This shell covers a small indoor quadcopter, cages its propellers from above and around, and carries the power button. Origin on the floor midway between the rotors; nose at −x, z up; mm.

- Propellers: 36 discs at (±22.2, ±30.5), blade tops at z 23.4, hub tops at z 25.2; air must pass.
- Lower frame, 86.2 × 102.8, nests inside the rim. Its underside rises to both sides from z 12.7 at y 0, on a radius of 415; the ring along its edge is 1.8 high. Screws, 1.4 × 5, rise through its 1 mm floors at (±11.1, ±49.3), (−41, ±15), (41, ±12.3) to seats at z 18.3, and at (±10.6, ±12.4) to z 22.4.
- Circuit board top: z 25.4; hold down its ears at (±12.6, ±10).
- Switch stem: (18.5, 0), z 27.0, travel 0.25, 2.6 N.
- Lamps, 3 diameter, face forward at y ±10, z 18.1.
- Battery enters at the tail: 19.4 wide, top z 24.3.
- Motor leads rise at (±13.7, ±11.1).
- Nose looks like a camera.
- Loads: 8 N on the roof, 10 N on the button.
- Envelope 100 × 120 × 40; 200,000 a year.

One moulding in PP does all of this, because PP is light and can also bend as the button's hinge. The skin is 1.0 mm thick and rises 9.1 mm to z = 34.2 mm. Over the rotors it opens into a lattice of 1.1 mm ribs, with tabs that deepen them to 3.3 mm at the crossings.

The fittings inside hang straight down with 0.6 to 1.5° of draft, so one core forms them: screw posts of 3.6 mm, spine walls, ribs over the board's ears and lamps, and two guides over the battery. Only the dummy lens and lamp holes need a slide.

The button is an 8 mm disc on a 2.2 mm neck. Its pin starts 0.05 mm above the switch. A skirt round the pin is cut at 3.5°, the angle at which the switch bottoms, and then stands 0.15 mm above the board. Further force in a centred press stays on the bottomed switch, so the switch needs a stop rated for the 10 N. An off-centre press tips the skirt onto the board, which spares the neck. The slot's ends are rounded so that they start no crack.

The part in CadQuery (millimetres):

```python
"""Upper shell."""

import math
import cadquery as cq

ROTOR_X, ROTOR_Y, CORNER_R = 22.2, 30.5, 22
HALF_L, HALF_W = ROTOR_X + CORNER_R, ROTOR_Y + CORNER_R
WALL, DEEP_DRAFT, DRAFT = 1.0, 1.0, 0.6
RIM_Z, CROWN_RISE, RIM_ROUND = 25.1, 9.1, 1.2
CROWN_Z = RIM_Z + CROWN_RISE
BELLY_Z = 12.7
BELLY_R = 415
SEAM_Z = 22.4
WINDOW_INSET, WINDOW_Y, WINDOW_R = 2.4, 11.3, 12
BORDER_W, BORDER_DEPTH = 1.0, 0.3
RIB_W, RIB_H, RIB_ANGLE = 1.1, 1.2, 55
RIB_XS = (-ROTOR_X, 0, ROTOR_X)
CELL_ROUND_SPINE, CELL_ROUND_CORNER, CELL_ROUND_END, CROSSING_ROUND = 4.5, 2.5, 0.9, 0.4
TAB_L, TAB_W, TAB_H, TAB_ROUND = 14.4, 1.0, 3.3, 1.4
PAD_FROM, PAD_TO, PAD_H = 16, 20, 1.8
STIFFENER_W, STIFFENER_H = 0.9, 0.4
SPINE_Y, SPINE_T = 11.15, 0.85
TAIL_FLARE_X, TAIL_FLARE_L, TAIL_Y = 29, 5.5, 12.3
WALL_END_Y = 15.4
HANGER_T = 1.2  # the root of the deep ribs under the roof
SCREW_L = 5
PILOT_D = 1.1
POST_D = 3.6
LOW_BOSS_Z = 18.3
RAIL_SCREW, MID_SCREW = (ROTOR_X / 2, 49.3), (10.6, 12.4)
NOSE_SCREW, TAIL_SCREW = (-41, 15), (41, 12.3)
BUTTON_X, BUTTON_D, BUTTON_GAP = 18.5, 8, 0.4
NECK_X, NECK_W = 13.3, 2.2
BUTTON_PIN_D, BUTTON_PLAY, BUTTON_TILT = 1.8, 0.05, 3.5
SKIRT_D, SKIRT_T, SKIRT_GAP = 7.1, 0.9, 0.15
LENS_Z, LENS_BOSS_D, LENS_RING_D, LENS_GROOVE_D, LENS_D = 20.9, 12, 9.4, 7.2, 5.2
LENS_PROUD, LENS_SHOULDER, LENS_BLEND = 0.6, 0.8, 2
LAMP_Y, LAMP_Z, LAMP_HOLE_D = 10, 18.1, 3.2
LAMP_D = 3
LAMP_FLANGE_T = 1
LAMP_SEAT_X = -37.8
LAMP_RIB_T = 0.85
LAMP_PLAY = 0.05
FRAME_INSET = 1.1
RING_H = 1.8
DUCT_X = 13.7
DUCT_Y = 12.35
DUCT_W = 3.0
DUCT_TOP_Z = 31.8
FLUE_Y = 11.12
FLUE_L = 1.35
FLUE_W = 0.9
PACK_W, PACK_TOP_Z, PACK_PLAY = 19.4, 24.3, 0.2
GUIDE_Y = 5.5
BOARD_X1 = 30.5
BOARD_T = 0.8
BOARD_Z = PACK_TOP_Z + PACK_PLAY + 0.1
BOARD_TOP_Z = BOARD_Z + BOARD_T
EAR_X = 12.6
EAR_L = 3.3
EAR_Y = 10.6
EAR_PLAY = 0.15
SWITCH_H = 1.2
STEM_H = 0.4
SIDES = (-1, 1)


def tan(degrees):
    return math.tan(math.radians(degrees))


def crown_z(x, y, shorter=0):
    """Height of the top skin: a pillow that rises from the rim."""
    return RIM_Z + CROWN_RISE * (1 - (y / HALF_W) ** 2) * (1 - (x / (HALF_L - shorter)) ** 4)


def belly_z(y):
    return BELLY_Z + BELLY_R - math.sqrt(BELLY_R**2 - y**2)


def both_sides(x, y):
    return [(x, side * y) for side in SIDES]


def four_corners(x, y):
    return both_sides(-x, y) + both_sides(x, y)


def toward(angle, length, start=(0, 0)):
    return (start[0] + length * math.cos(math.radians(angle)), start[1] + length * math.sin(math.radians(angle)))


def near(*places):
    """Selects the vertex that lies nearest to each place."""
    nearest = [cq.selectors.NearestToPointSelector((*place, 0)) for place in places]
    return sum(nearest[1:], nearest[0])


LOW_SCREWS = four_corners(*RAIL_SCREW) + both_sides(*NOSE_SCREW) + both_sides(*TAIL_SCREW)
CAGE_SCREWS = [(x, y, LOW_BOSS_Z) for x, y in LOW_SCREWS] + [(x, y, SEAM_Z) for x, y in four_corners(*MID_SCREW)]
BAY_HALF_W = PACK_W / 2 + PACK_PLAY
BUTTON_AXIS_X = NECK_X + 0.3
LAMP_RIB_XS = (LAMP_SEAT_X - LAMP_FLANGE_T - LAMP_PLAY - LAMP_RIB_T / 2, LAMP_SEAT_X + LAMP_PLAY + LAMP_RIB_T / 2)


def drafted(sketch, root_z, tip_z, angle=DRAFT):
    """The sketch as a prism that narrows by the draft from its root to its tip, upward or downward."""
    return cq.Workplane(origin=(0, 0, root_z)).placeSketch(sketch).extrude(tip_z - root_z, taper=angle)


def prism(sketch, low_z, high_z):
    return cq.Workplane(origin=(0, 0, low_z)).placeSketch(sketch).extrude(high_z - low_z)


def discs(diameter, places):
    return cq.Sketch().push(places).circle(diameter / 2).reset()


def patches(length, width, places):
    return cq.Sketch().push(places).rect(length, width).reset()


def under_crown(drop=0, shorter=0):
    """All that lies under the top skin, lowered by drop."""
    reach_x, reach_y = HALF_L + 2, HALF_W + 2
    steps = [i / 16 - 1 for i in range(33)]
    points = [
        [cq.Vector(reach_x * u, reach_y * v, crown_z(reach_x * u, reach_y * v, shorter) - drop) for v in steps]
        for u in steps
    ]
    top = cq.Face.makeSplineApprox(points, tol=1e-3, minDeg=3, maxDeg=8)
    return cq.Workplane(obj=cq.Solid.extrudeLinear(top, cq.Vector(0, 0, -CROWN_Z)))


def under_belly():
    """All that lies under the belly's arc."""
    reach = HALF_W + 20
    return (
        cq.Workplane("YZ", origin=(-reach, 0, 0))
        .moveTo(-reach, belly_z(reach))
        .threePointArc((0, BELLY_Z), (reach, belly_z(reach)))
        .lineTo(reach, -20)
        .lineTo(-reach, -20)
        .close()
        .extrude(2 * reach)
    )


def outline(inset=0):
    return cq.Sketch().rect(2 * (HALF_L - inset), 2 * (HALF_W - inset)).vertices().fillet(CORNER_R - inset).reset()


def inside_rim(inset=0):
    return drafted(outline(inset), BELLY_Z - 0.5, CROWN_Z + 1, DEEP_DRAFT)


def windows(grow=0):
    x, inner, outer = HALF_L - WINDOW_INSET + grow, WINDOW_Y - grow, HALF_W - WINDOW_INSET + grow
    return (
        patches(2 * x, outer - inner, both_sides(0, (inner + outer) / 2))
        .vertices(near(*four_corners(x, outer)))
        .fillet(CORNER_R - WINDOW_INSET + grow)
        .reset()
        .vertices(near(*four_corners(x, inner)))
        .fillet(WINDOW_R + grow)
        .reset()
    )


def bays(grow=0):
    """The two rotor bays below the windows: round at the nose, nearly square at the tail."""
    grow += WINDOW_Y - SPINE_Y
    x, inner, outer = HALF_L - WINDOW_INSET + grow, WINDOW_Y - grow, HALF_W - WINDOW_INSET + grow
    tail = inner + TAIL_Y - SPINE_Y
    sketch = cq.Sketch()
    for side in SIDES:
        nose, flare_from, flare_to = (-x, side * inner), (TAIL_FLARE_X, side * inner), (TAIL_FLARE_X + TAIL_FLARE_L, side * tail)
        rear_corner, front_corner = (x, side * outer), (-x, side * outer)
        bay = (
            cq.Sketch()
            .polygon([nose, flare_from, flare_to, (x, side * tail), rear_corner, front_corner, nose])
            .vertices(near(front_corner, rear_corner))
            .fillet(CORNER_R - WINDOW_INSET + grow)
            .reset()
            .vertices(near(nose, flare_from, flare_to))
            .fillet(WINDOW_R + grow)
            .reset()
        )
        sketch = sketch.face(bay)
    return sketch


def spine_walls(inward=0.05, outward=0.05):
    """The walls in plan at their root, thickened toward the spine's middle and toward the rotors."""
    return (
        bays(SPINE_T + inward)
        .face(bays(-outward), mode="s")
        .push([(TAIL_SCREW[0] - HALF_L, 0)])
        .rect(2 * HALF_L, 2 * WALL_END_Y, mode="i")
        .reset()
        .clean()
    )


def diagonals(width):
    """Three crosses in each window: over both rotors and midway between them."""
    length = 2 * (ROTOR_Y - WINDOW_Y / 2)
    return (
        cq.Sketch()
        .push([(x, side * ROTOR_Y) for x in RIB_XS for side in SIDES])
        .rect(length, width, angle=RIB_ANGLE)
        .rect(length, width, angle=-RIB_ANGLE)
        .reset()
    )


def rounded(faces, radius, chosen):
    """The faces with a fillet at each corner that is chosen by its distances from the middle."""
    result = []
    for face in faces:
        corners = [v for v in face.Vertices() if chosen(abs(v.X), abs(v.Y))]
        result.append(face.fillet2D(radius, corners) if corners else face)
    return result


def lattice_cells():
    """What the diagonals leave open of the windows; the small triangles at the screws stay filled."""
    openings = windows().face(diagonals(RIB_W), mode="s").clean()
    cells = [face for face in openings if face.Area() > 30]
    cells = rounded(cells, CELL_ROUND_SPINE, lambda x, y: y < WINDOW_Y + 0.01 and x < ROTOR_X)
    for angle, reach, radius in ((RIB_ANGLE, CORNER_R - WINDOW_INSET, CELL_ROUND_CORNER), (-RIB_ANGLE, CORNER_R, CELL_ROUND_END)):
        end = toward(angle, reach, (ROTOR_X, ROTOR_Y))
        cells = rounded(cells, radius, lambda x, y: math.dist((x, y), end) < 1.2)
    crossings = [(0, ROTOR_Y), (ROTOR_X, ROTOR_Y), *[(ROTOR_X / 2, ROTOR_Y + side * ROTOR_X / 2 * tan(RIB_ANGLE)) for side in SIDES]]
    cells = rounded(cells, CROSSING_ROUND, lambda x, y: any(math.dist((x, y), at) < RIB_W for at in crossings))
    return cq.Sketch().face(cq.Compound.makeCompound(cells))


def rib_tab(x, y, angle, start, end, depth, radius):
    """A blade under the rib that passes through x, y; its lower edge follows the crown."""
    tops = [crown_z(*toward(angle, s, (x, y))) - BORDER_DEPTH for s in (start, end)]
    low_start, low_end = (start, tops[0] - depth), (end, tops[1] - depth)
    side = (
        cq.Sketch()
        .polygon([low_start, low_end, (end, tops[1] - RIB_H / 2), (start, tops[0] - RIB_H / 2), low_start])
        .vertices(near(low_start, low_end))
        .fillet(radius)
        .reset()
    )
    plane = cq.Plane(origin=(x, y, 0), xDir=(*toward(angle, 1), 0), normal=(*toward(angle - 90, 1), 0))
    return cq.Workplane(plane).workplane(offset=-TAB_W / 2).placeSketch(side).extrude(TAB_W)


def duct_covers():
    """The bulges in the spine's walls, from each screw post to past the leads."""
    from_x, to_x, from_y = MID_SCREW[0], DUCT_X + DUCT_W / 2, SPINE_Y - SPINE_T / 2
    return patches(to_x - from_x, DUCT_Y - from_y, four_corners((from_x + to_x) / 2, (from_y + DUCT_Y) / 2))


def ears(grow=0):
    """Where the board's four ears lie, on the frame's pillars and in pockets of the shell's walls."""
    return patches(EAR_L + 2 * grow, 4 + 2 * grow, four_corners(EAR_X, EAR_Y - 2))


def pilot(x, y, z, depth):
    """A screw's hole, which cores its post out; it runs up from z."""
    mouth_r = PILOT_D / 2 + SCREW_L / 2 * tan(DEEP_DRAFT)
    return cq.Solid.makeCone(mouth_r, mouth_r - depth * tan(DEEP_DRAFT), depth, cq.Vector(x, y, z), cq.Vector(0, 0, 1))


def lens_boss():
    """The dummy camera: a drafted barrel with a ring and a domed lens on its face."""
    face_x, ring_r, groove_r = -HALF_L - 0.1, LENS_RING_D / 2, LENS_GROOVE_D / 2
    dome_r = (LENS_PROUD**2 + (LENS_D / 2) ** 2) / (2 * LENS_PROUD)
    half_angle = math.asin(LENS_D / 2 / dome_r) / 2
    dome_middle = (face_x - LENS_PROUD + dome_r * (1 - math.cos(half_angle)), dome_r * math.sin(half_angle))
    profile = (
        cq.Workplane()
        .moveTo(face_x + 6, 0)
        .lineTo(face_x + 6, LENS_BOSS_D / 2 + 0.4)
        .lineTo(face_x + 0.5, LENS_BOSS_D / 2)
        .lineTo(face_x, ring_r)
        .threePointArc((face_x - LENS_PROUD / 2, (ring_r + groove_r) / 2), (face_x, groove_r))
        .lineTo(face_x, LENS_D / 2)
        .threePointArc(dome_middle, (face_x - LENS_PROUD, 0))
        .close()
    )
    half = cq.Sketch().face(profile.val()).vertices(near((face_x + 0.5, LENS_BOSS_D / 2))).fillet(LENS_SHOULDER).reset()
    plane = cq.Plane(origin=(0, 0, LENS_Z), xDir=(1, 0, 0), normal=(0, 1, 0))
    return cq.Workplane(plane).placeSketch(half).revolve(360, (0, 0, 0), (1, 0, 0))


def lamp_bores():
    return (
        cq.Workplane("YZ", origin=(1.8 * WALL - HALF_L, 0, 0))
        .pushPoints([(side * LAMP_Y, LAMP_Z) for side in SIDES])
        .circle(LAMP_HOLE_D / 2)
        .extrude(-10)
    )


def tail_opening():
    return drafted(patches(6, 2 * BAY_HALF_W + 0.2, [(HALF_L, 0)]), BELLY_Z - 1, PACK_TOP_Z + PACK_PLAY)


def button_underside():
    """A pin works the switch, at 3.3 N. Under an off-centre press the skirt round it lands on the board, and spares the neck"""
    root_z = crown_z(BUTTON_X, 0) - WALL * 0.7
    from_x, to_x = BUTTON_X - SKIRT_D, BUTTON_X + SKIRT_D
    from_z, to_z = [BOARD_TOP_Z + SKIRT_GAP + (x - BUTTON_AXIS_X) * tan(BUTTON_TILT) for x in (from_x, to_x)]
    below_skirt = (
        cq.Workplane("XZ", origin=(0, SKIRT_D, 0))
        .polyline([(from_x, from_z), (to_x, to_z), (to_x, SEAM_Z), (from_x, SEAM_Z)])
        .close()
        .extrude(2 * SKIRT_D)
    )
    return (
        drafted(discs(SKIRT_D, [(BUTTON_X, 0)]), root_z, BOARD_TOP_Z)
        .cut(drafted(discs(SKIRT_D - 2 * SKIRT_T + 0.15, [(BUTTON_X, 0)]), BOARD_TOP_Z, root_z))
        .cut(below_skirt)
        .union(drafted(discs(BUTTON_PIN_D, [(BUTTON_X, 0)]), root_z, BOARD_TOP_Z + SWITCH_H + STEM_H + BUTTON_PLAY, 1.5 * DEEP_DRAFT))
    )


def shell_fittings():
    """All that hangs from the roof: spine walls, ducts, posts and ribs."""
    rim_posts = (
        discs(POST_D, LOW_SCREWS)
        .face(patches(POST_D - 0.8, 2.6, four_corners(RAIL_SCREW[0], RAIL_SCREW[1] + 1.3)))
        .face(patches(2.6, POST_D - 0.8, both_sides(NOSE_SCREW[0] - 1.3, NOSE_SCREW[1]) + both_sides(TAIL_SCREW[0] + 1.3, TAIL_SCREW[1])))
        .clean()
    )
    fittings = (
        drafted(spine_walls(0.25), CROWN_Z, SEAM_Z)
        .union(drafted(duct_covers(), CROWN_Z, SEAM_Z))
        .union(drafted(discs(POST_D, four_corners(*MID_SCREW)), CROWN_Z, SEAM_Z, DEEP_DRAFT))
        .union(drafted(rim_posts, CROWN_Z - 3, LOW_BOSS_Z, DEEP_DRAFT))
    )
    # Ribs inside the rim, on which the frame's ring bears in a landing
    side_ribs = patches(2 * STIFFENER_H + 0.3, STIFFENER_W + 0.2, four_corners(HALF_L - FRAME_INSET, ROTOR_Y))
    end_ribs = patches(STIFFENER_W + 0.2, 2 * STIFFENER_H + 0.3, four_corners(ROTOR_X, HALF_W - FRAME_INSET))
    fittings = fittings.union(drafted(side_ribs, CROWN_Z - 5, belly_z(ROTOR_Y + STIFFENER_W / 2) + RING_H))
    fittings = fittings.union(drafted(end_ribs, CROWN_Z - 5, belly_z(HALF_W - FRAME_INSET) + RING_H))
    # Ribs that hold the board's ears on their pillars, and the lamps in their cradles
    ear_ribs = patches(HANGER_T, 1.8, four_corners(EAR_X - WALL, EAR_Y - 0.8))
    lamp_ribs = patches(HANGER_T, LAMP_D - 0.4, both_sides(LAMP_RIB_XS[0] - (HANGER_T - LAMP_RIB_T) / 2, LAMP_Y))
    fittings = fittings.union(drafted(ear_ribs, CROWN_Z, BOARD_TOP_Z))
    fittings = fittings.union(drafted(lamp_ribs, CROWN_Z - 4, LAMP_Z + LAMP_D / 2 + LAMP_PLAY))
    # Two unbroken guides hold the battery down from the opening to the board, whose underside leads it on
    guide_from, guide_to = BOARD_X1 + 0.4, HALF_L - WALL / 2
    guides = patches(guide_to - guide_from, HANGER_T, both_sides((guide_from + guide_to) / 2, GUIDE_Y))
    fittings = fittings.union(drafted(guides, CROWN_Z - 2, PACK_TOP_Z + PACK_PLAY))
    # Pockets for the pillars and ears, and grooves that close over the motor leads
    flues = patches(FLUE_L, FLUE_W + 2, four_corners(DUCT_X, FLUE_Y - 1.05))
    fittings = fittings.cut(drafted(ears(EAR_PLAY + 0.05), SEAM_Z - 1, BOARD_TOP_Z))
    fittings = fittings.cut(drafted(flues, SEAM_Z - 1, DUCT_TOP_Z))
    return fittings.intersect(under_crown(WALL * 0.6))


def make_upper_shell():
    room = (
        inside_rim(WALL)
        .intersect(under_crown(WALL, 0.4))
        .cut(prism(windows(BORDER_W + 0.6), RIM_Z - 3, CROWN_Z).cut(under_crown(BORDER_DEPTH + RIB_H)))
    )
    keyhole = (
        cq.Sketch()
        .push([(BUTTON_X, 0)])
        .circle(BUTTON_D / 2 + BUTTON_GAP)
        .reset()
        .push([(NECK_X + BUTTON_D / 4, 0)])
        .rect(BUTTON_D / 2, NECK_W + 2 * BUTTON_GAP)
        .reset()
        .clean()
        .push([(BUTTON_X, 0)])
        .circle(BUTTON_D / 2, mode="s")
        .reset()
        .push([(NECK_X, 0)])
        .rect(BUTTON_D, NECK_W, mode="s")
        .reset()
        .vertices("<X")
        .fillet(0.15)
        .reset()
    )

    # Skin
    skin = (
        inside_rim()
        .intersect(under_crown())
        .faces(">Z")
        .edges()
        .fillet(RIM_ROUND)
        .cut(under_belly())
    )
    boss = lens_boss()

    def at_joint(edge):
        """Whether the edge lies where the lens boss meets the skin."""
        middle = cq.Vertex.makeVertex(*edge.positionAt(0.5).toTuple())
        return max(middle.distance(skin.val()), middle.distance(boss.val())) < 0.005

    shell = skin.union(boss).edges().filter(at_joint).fillet(LENS_BLEND).cut(room)

    # Windows: a sunk border and the lattice, with tabs under its crossings
    shell = shell.cut(prism(windows(BORDER_W), RIM_Z - 3, CROWN_Z + 1).cut(under_crown(BORDER_DEPTH)))
    shell = shell.cut(prism(lattice_cells(), RIM_Z - 3, CROWN_Z + 1))
    tabs = [
        rib_tab(x, y, side * RIB_ANGLE, -TAB_L / 2, TAB_L / 2, TAB_H, TAB_ROUND).val()
        for x in RIB_XS
        for y in (-ROTOR_Y, ROTOR_Y)
        for side in SIDES
    ]
    pads = (
        rib_tab(ROTOR_X, ROTOR_Y, RIB_ANGLE, PAD_FROM, PAD_TO, PAD_H, 0.3)
        .mirror("XZ", union=True)
        .mirror("YZ", union=True)
    )
    shell = shell.union(cq.Workplane().newObject(tabs)).union(pads)

    # Button on its neck; the slot ends round, so that it starts no crack
    shell = shell.cut(prism(keyhole, CROWN_Z - 3, CROWN_Z + 1))
    shell = shell.union(button_underside())
    shell = shell.union(shell_fittings())

    # Pilots, lamp holes and the battery's opening
    pilots = [pilot(x, y, z, crown_z(x, y) - WALL - BORDER_DEPTH - z) for x, y, z in CAGE_SCREWS]
    return shell.cut(cq.Workplane().newObject(pilots)).cut(lamp_bores()).cut(tail_opening())


result = make_upper_shell()
```
